Seal wanted between a flat sheet cover and the side of a cast gearbox-like head. It keeps powder out and chain oil in. Both sides of the head get one, so 120 a year, all alike.

Positions are from the cover's front edge and the casting's underside at mid-width. Draft lifts that underside to 1.8 mm at the side faces. The hatch to be sealed runs from 21 to 291 mm back and from 34 to 252 mm up. On one side of the head a recess, 165 to 269 mm back, reaches from 6 to 279 mm up, so the casting offers only narrow strips there. The cover's lower and upper edges are at 1 and 283.5 mm.

M4 screws pass at 9 and 304 mm back, at heights 10, 143 and 275 mm, and at 156 mm back at heights 10 and 275 mm. From 314 mm back, the room belongs to cable sockets. The squeezed gap is 1.3 mm. Room temperature, some oil mist.

The recess sets the outline. Beside it the casting leaves only 4.2 mm of land at the bottom and 4.5 mm at the top, right at the cover's edge. So the frame runs out to that edge all along, from 1 to 283.5 mm up. At the back it ends at 313 mm, short of the sockets.

The band is 18 mm wide, which puts the screws near its middle with at least 6 mm of foam on each side of their 4.5 mm holes. Its inner edge stays outside the hatch, so no foam hangs into the opening.

Closed-cell foam does not soak up oil, but its rubber must stand oil too: nitrile (NBR) does, while EPDM swells. At 2 mm thick, the 1.3 mm gap squeezes it by 35%, enough to follow a milled face and a thin cover under light screws. It is knife-cut in one piece, without corner joints, and glued to the cover so that it comes off with it. It must not be laser-cut: nitrile foam mostly contains PVC, which gives off hydrogen chloride when it burns.

CAD program (build123d, mm):

```python
"""Cover gasket, flat on z = 0. x runs toward the back and y up; the cover's front edge is at x = -299 and the casting's underside, at mid-width, at y = 79."""

from build123d import *

BODY_Z = 79
BODY_TOP = 363
BEND_R = 2
SEAM_Y = -299
SCREW_ROWS = (89, 222, 354)
SIDE_SCREWS = [(y, z) for y in (-290, -143, 5) for z in SCREW_ROWS if y != -143 or z != SCREW_ROWS[1]]
SEAL_T = 2
SEAL_W = 18
SEAL_REAR = 14
CLEAR = {3: 3.4, 4: 4.5, 5: 5.5, 6: 6.6, 8: 9, 10: 11, 12: 13.5}


def oblong(y0, y1, z0, z1):
    return [(y0, z0), (y1, z0), (y1, z1), (y0, z1)]


front, rear, low, high = SEAM_Y, SEAL_REAR, BODY_Z + 1, BODY_TOP - 0.5
with BuildPart() as gasket:
    with BuildSketch() as outline:
        Polygon(*oblong(front, rear, low, high), align=None)
        Polygon(*oblong(front + SEAL_W, rear - SEAL_W, low + SEAL_W, high - SEAL_W), align=None, mode=Mode.SUBTRACT)
        fillet(outline.vertices(), BEND_R)
        with Locations(*SIDE_SCREWS):
            Circle(CLEAR[4] / 2, mode=Mode.SUBTRACT)
    extrude(amount=SEAL_T)

result = gasket.part
```
